20,000 of these are needed a year, two for each 1:50 truck model. Each holds a free-turning front wheel on its steering knuckle.
- Knuckle: a zinc stub with a 1.45 mm hole, more than 5 mm deep, in its flat end.
- Wheel: a plastic hub with a 2.2 mm bore, 3.3 mm long. A ring of moulded nuts leaves a flat 4.5 mm across on its outer face.
- The wheel must keep a little end play without adjustment at the bench.
- A 3 N knock may strike the tyre sideways, 10.8 mm from the axis.
- It is visible on the finished model, which stands indoors.

A stepped pin sets the end play by itself. Its 2 mm shoulder is 3.6 mm long and stops against the stub, so a 3.3 mm hub always keeps 0.3 mm. The wheel runs on this shoulder with 0.2 mm of clearance in its bore.

The tip is 1.5 mm across and 2.5 mm long, knurled to grip the 1.45 mm hole. The sideways knock gives 3 × 10.8 = 32 N mm, or about 100 MPa in the tip. Cold-heading steel takes that; a plastic pin would not.

At 20,000 a year it is headed from 2 mm wire, with the tip reduced, so hardly any metal is wasted. The head is 3.2 mm across and 0.7 mm high: wider than the bore, yet inside the ring of nuts. Nickel plating keeps it bright.

CAD program (FreeCAD, mm):

```python
"""Wheel pin."""

import FreeCAD as App
import Part
from FreeCAD import Vector

PIN, PIN_GRIP, PIN_SHOULDER, PIN_HEAD = 1.5, 2.5, 2, 3.2  # pressed in up to the shoulder, on which the moving piece runs
WHEEL_RUN = 3.6


def pin_profile(d, length, head, high, neck):
    """A headed pin: the underside of its head at z = 0, its shank down. neck: diameter and length of a thicker part under the head."""
    return [
        (0, -length),
        (d / 2 - 0.15, -length),
        (d / 2, 0.25 - length),
        (d / 2, -neck[1]),
        (neck[0] / 2, -neck[1]),
        (neck[0] / 2, 0),
        (head / 2, 0),
        (head / 2, high - 0.3),
        (head / 2 - 0.4, high),
        (0, high),
    ]


WHEEL_PIN_PROFILE = pin_profile(PIN, WHEEL_RUN + PIN_GRIP, PIN_HEAD, 0.7, (PIN_SHOULDER, WHEEL_RUN))

points = [Vector(x, 0, z) for x, z in WHEEL_PIN_PROFILE]
profile = Part.Face(Part.makePolygon(points + points[:1]))
result = profile.revolve(Vector(0, 0, 0), Vector(0, 0, 1), 360)

Part.show(result)
```
